This part is the left half of the cage that holds and guards a quadcopter's nose camera. Coordinates in mm: y to the tail from the aircraft's middle, z up from the ground, x outward from the camera's left side.

- Camera: 19 wide, pivot at y -114, z 24.3, with a second M2 thread 5 below it. It tilts from level to 40 degrees up, must stop at both ends and be held by its M2 x 6 screws. A 0.5 mm wave washer lies under the pivot screw's head. Its glass reaches y -126.4.
- Bottom plate: top at z 4.15, M3 x 8 screw from below at x 3.25, y -110.
- Top plate: z 35.65 to 38.15, front edge at y -122.8, M3 x 8 screw from above at x 3.25, y -119.5. Both plates are 2.5 thick.
- Crossbar to the other cheek: M2 screw at y -122.8, z 11.6.

A 50 mm post may hit the nose with 130 N on this side. 2,000 a year.

The cheek must meet the post before the glass does, so its front bulges to about y -132, 6 mm ahead of the lens. I mill it from 6.5 mm thick 6061-T6, which bends before it cracks and takes threads directly.

The full thickness is needed only round the two vertical M3 holes, which are 5.65 mm deep on top and 5.5 mm at the foot. Elsewhere a recess leaves a 3 mm web, so an M2 x 6 screw still reaches at least 2.5 mm into the camera. A window opens the side and leaves a front strip about 3 x 3 mm. Over its 15.5 mm span, 130 N makes 250 N mm and some 56 MPa, well below yield.

Below the pivot hole runs an arc slot of 5 mm radius, 2.2 mm wide. The camera's second screw slides in it, clamps the angle, and meets its ends at 0 and 40 degrees.

At the top the cheek steps up 0.2 mm ahead of the plate and shields the laminate's edge.

CAD program (CadQuery, mm):

```python
"""Left cheek. Its inner face is x = 0; y and z are the aircraft's."""

import math

import cadquery as cq

HEAD_H = 1.65                   # the aircraft stands on the heads of its M3 button screws
PLATE_T, ARM_T = 2.5, 6
STANDOFF_H = 23
Z_BOTTOM = HEAD_H
Z_ARM = Z_BOTTOM + PLATE_T
Z_CLAMP = Z_ARM + ARM_T
Z_DECK = Z_CLAMP + PLATE_T
Z_TOP = Z_DECK + STANDOFF_H
Z_PAD = Z_TOP + PLATE_T
M2_HOLE = 2.2
CHEEK_T = 6.5
CHEEK_WEB = 3
CAGE_TOP_Y = -119.5
CAGE_FOOT_Y = -110
TOP_NOSE_Y = -122.8
CAMERA_PIVOT = (-114, 24.3)
TILT_RANGE = (0, 40)
LOCK_R = 5
BAR_AT = (-122.8, 11.6)
BROW_Z, SILL_Z, LUG_Z, CHEEK_STEP_Y = 30, 8.5, 9.65, TOP_NOSE_Y - 0.2
CHEEK_OUTLINE = [(-119, Z_ARM, 2), (-105.5, Z_ARM, 0.8), (-105.5, LUG_Z, 0.8), (-114.5, LUG_Z, 1.5), (-115.5, 14.5, 1.5), (-109.5, 18, 3), (-109.5, 28, 3), (-114.5, 32, 3),
                 (-114.5, Z_TOP, 0.8), (CHEEK_STEP_Y, Z_TOP, 0), (CHEEK_STEP_Y, Z_PAD, 0), (-131, 37.3, 1.5), (-133.5, 26, 25), (-127.3, 10.8, 6)]
CHEEK_WINDOW = [(-129, BROW_Z, 1.5), (-129.3, 24.5, 8), (-124.5, 14.5, 1.5), (-117.3, 26, 3), (-117.3, BROW_Z, 1.5)]
CHEEK_RECESS = [(-125, BROW_Z, 8), (-138, BROW_Z + 7, 0), (-138, SILL_Z, 0), (-118, SILL_Z, 4), (-114, LUG_Z + 0.5, 0), (-100, LUG_Z + 0.5, 0), (-100, BROW_Z, 0)]


def outline(corners):
    """A face through corners (x, y, radius)."""
    points = [(x, y) for x, y, _ in corners]
    face = cq.Sketch().polygon(points + points[:1])
    for x, y, r in corners:
        if r:
            face = face.reset().vertices(cq.selectors.NearestToPointSelector((x, y, 0))).fillet(r)
    return face.reset()


def tilt_slot():
    """The lock screw's way round the camera's pivot; the slot's ends stop the tilt."""
    start = 269 - TILT_RANGE[0]
    end = start + TILT_RANGE[0] - TILT_RANGE[1] + 2
    middle = (start + end) / 2
    outer, inner = LOCK_R + M2_HOLE / 2, LOCK_R - M2_HOLE / 2

    def at(r, angle):
        a = math.radians(angle)
        return (CAMERA_PIVOT[0] + r * math.cos(a), CAMERA_PIVOT[1] + r * math.sin(a))

    return (
        cq.Workplane("YZ")
        .moveTo(*at(outer, start))
        .threePointArc(at(outer, middle), at(outer, end))
        .tangentArcPoint(at(inner, end), relative=False)
        .threePointArc(at(inner, middle), at(inner, start))
        .tangentArcPoint(at(outer, start), relative=False)
        .close()
        .extrude(CHEEK_T)
    )


cheek = cq.Workplane("YZ").placeSketch(outline(CHEEK_OUTLINE)).extrude(CHEEK_T)
recess = cq.Workplane("YZ").workplane(offset=CHEEK_WEB).placeSketch(outline(CHEEK_RECESS)).extrude(CHEEK_T)
window = cq.Workplane("YZ").placeSketch(outline(CHEEK_WINDOW)).extrude(CHEEK_T)
holes = cq.Workplane("YZ").pushPoints([CAMERA_PIVOT, BAR_AT]).circle(M2_HOLE / 2).extrude(CHEEK_T)
top_bore = cq.Workplane("XY", origin=(CHEEK_T / 2, CAGE_TOP_Y, BROW_Z)).circle(1.5).extrude(Z_TOP - BROW_Z)
foot_bore = cq.Workplane("XY", origin=(CHEEK_T / 2, CAGE_FOOT_Y, Z_ARM)).circle(1.5).extrude(LUG_Z - Z_ARM)

result = cheek.cut(recess).cut(window).cut(holes).cut(tilt_slot()).cut(top_bore).cut(foot_bore)
```
